Inside an electric actuator this part joins a roller screw's nut to the hollow rod it pushes. Datum: its front face, where the rod's shoulder seats.

- Rod: male M36 × 1.5, 17 mm long, 28 mm bore. It must not unscrew.
- Inner grease tube: 25 mm outside, 23 mm bore, bonded in from z = 21 to 24. Grease comes along the gap outside it and must reach the nut.
- Nut: 45 mm diameter, 64 mm long, from z = 27, with a 5 × 5 × 20 mm key at mid-length, 2 mm proud.
- Locking cap behind the nut: male M48 × 1.5, 11 mm long.
- The screw, 21 mm across, passes through the middle.
- It travels in a rotor of 54 mm bore that spins at 3,500 rpm, and enters a 53 mm bore at the front.
- 14,679 N both ways, 25 N·m.
- 600 a year.

Only 54 mm of bore surrounds a 45 mm nut, so the wall must be thin and strong: 42CrMo4, turned from both ends to 52 mm outside. That leaves 1 mm to the spinning rotor.

The thinnest section is the relief ahead of the cap's thread, 48.4 mm inside. In pull it carries 14,679 N on 284 mm², or 52 MPa. In push the nut bears on a 6 mm web, close to the outer wall, so the force goes nearly straight forward.

Torque goes through the nut's key, which sits in a window cut through the wall: 25 N·m at 22.5 mm is 1.1 kN. The window lets the key go in after the nut.

The web is bored 23 mm for the screw, with a 25.1 mm seat for the grease tube. Three 3 mm holes on a 30.5 mm circle pass outside that tube and carry grease to the nut. An M4 radial thread, 9 mm from the front, takes a set screw against the rod's thread. That screw is only a second guard, for the 25 N·m passes through the rod's thread too, and reverses. So the rod is screwed in hard against its shoulder with thread locker, which at 5 MPa of shear holds over 100 N·m. The cap's thread gets locker too.

The part in CadQuery (millimetres):

```python
"""Nut housing."""

import cadquery as cq

LEAD_IN = 0.5
KEY_PLAY = 0.05
RELIEF_W = 3
RELIEF_OVER = 0.4
NUT_D, NUT_L = 45, 64
NUT_KEY_W = 5
NUT_KEY_L = 20
TUBE_THREAD_D = 36
NUT_HOUSING_D, NUT_WEB_Z, NUT_WEB, NUT_WEB_BORE = 52, 21, 6, 23
CAP_D = 48
CAP_L = 11
NUT_Z = NUT_WEB_Z + NUT_WEB
NUT_HOUSING_L = NUT_Z + NUT_L + CAP_L
SET_SCREW_Z = 9
GREASE_TUBE_D = 25
GREASE_SEAT_L = 3
GREASE_SEAT_PLAY = 0.1
GREASE_HOLE_D, GREASE_PCD = 3, 30.5


def half_section(*corners):
    """The sketch of a turned piece, from its corners: (diameter, z) or (diameter, z, chamfer)."""
    points = [cq.Vector(d / 2, z) for d, z, *_ in corners]
    profile = []
    for i, (d, z, *size) in enumerate(corners):
        point = points[i]
        if size:
            for neighbour in (points[i - 1], points[(i + 1) % len(points)]):
                profile.append(point + (neighbour - point).normalized() * size[0])
        else:
            profile.append(point)
    return cq.Workplane("XZ").polyline(profile).close()


GREASE_SEAT_D = GREASE_TUBE_D + GREASE_SEAT_PLAY
NUT_SEAT_D = NUT_D + 0.02  # H7
KEY_WINDOW_L, KEY_WINDOW_W = NUT_KEY_L + 0.6, NUT_KEY_W + KEY_PLAY
CAP_RELIEF_Z = NUT_Z + NUT_L - RELIEF_W - 1

front_relief, rear_relief = TUBE_THREAD_D + RELIEF_OVER, CAP_D + RELIEF_OVER
housing = half_section(
    (TUBE_THREAD_D, 0, LEAD_IN),
    (NUT_HOUSING_D, 0, LEAD_IN),
    (NUT_HOUSING_D, NUT_HOUSING_L, LEAD_IN),
    (CAP_D, NUT_HOUSING_L, 0.3),
    (CAP_D, CAP_RELIEF_Z + RELIEF_W),
    (rear_relief, CAP_RELIEF_Z + RELIEF_W),
    (rear_relief, CAP_RELIEF_Z),
    (NUT_SEAT_D, CAP_RELIEF_Z),
    (NUT_SEAT_D, NUT_Z),
    (NUT_WEB_BORE, NUT_Z),
    (NUT_WEB_BORE, NUT_WEB_Z + GREASE_SEAT_L),
    (GREASE_SEAT_D, NUT_WEB_Z + GREASE_SEAT_L),
    (GREASE_SEAT_D, NUT_WEB_Z, 0.3),
    (front_relief, NUT_WEB_Z),
    (front_relief, NUT_WEB_Z - RELIEF_W),
    (TUBE_THREAD_D, NUT_WEB_Z - RELIEF_W),
).revolve(360, (0, 0, 0), (0, 1, 0))

grease_holes = (
    cq.Workplane("XY", origin=(0, 0, NUT_Z))
    .polarArray(GREASE_PCD / 2, 30, 360, 3)
    .circle(GREASE_HOLE_D / 2)
    .extrude(-NUT_WEB)
)

# window for the nut's key
key_window = (
    cq.Workplane("XZ", origin=(0, 0, NUT_Z + NUT_L / 2))
    .slot2D(KEY_WINDOW_L, KEY_WINDOW_W, 90)
    .extrude(-NUT_HOUSING_D)
)

# M4
set_screw_hole = (
    cq.Workplane("XZ", origin=(0, 0, SET_SCREW_Z))
    .circle(4 / 2)
    .extrude(-NUT_HOUSING_D / 2)
)

result = housing.cut(grease_holes).cut(key_window).cut(set_screw_hole)
```
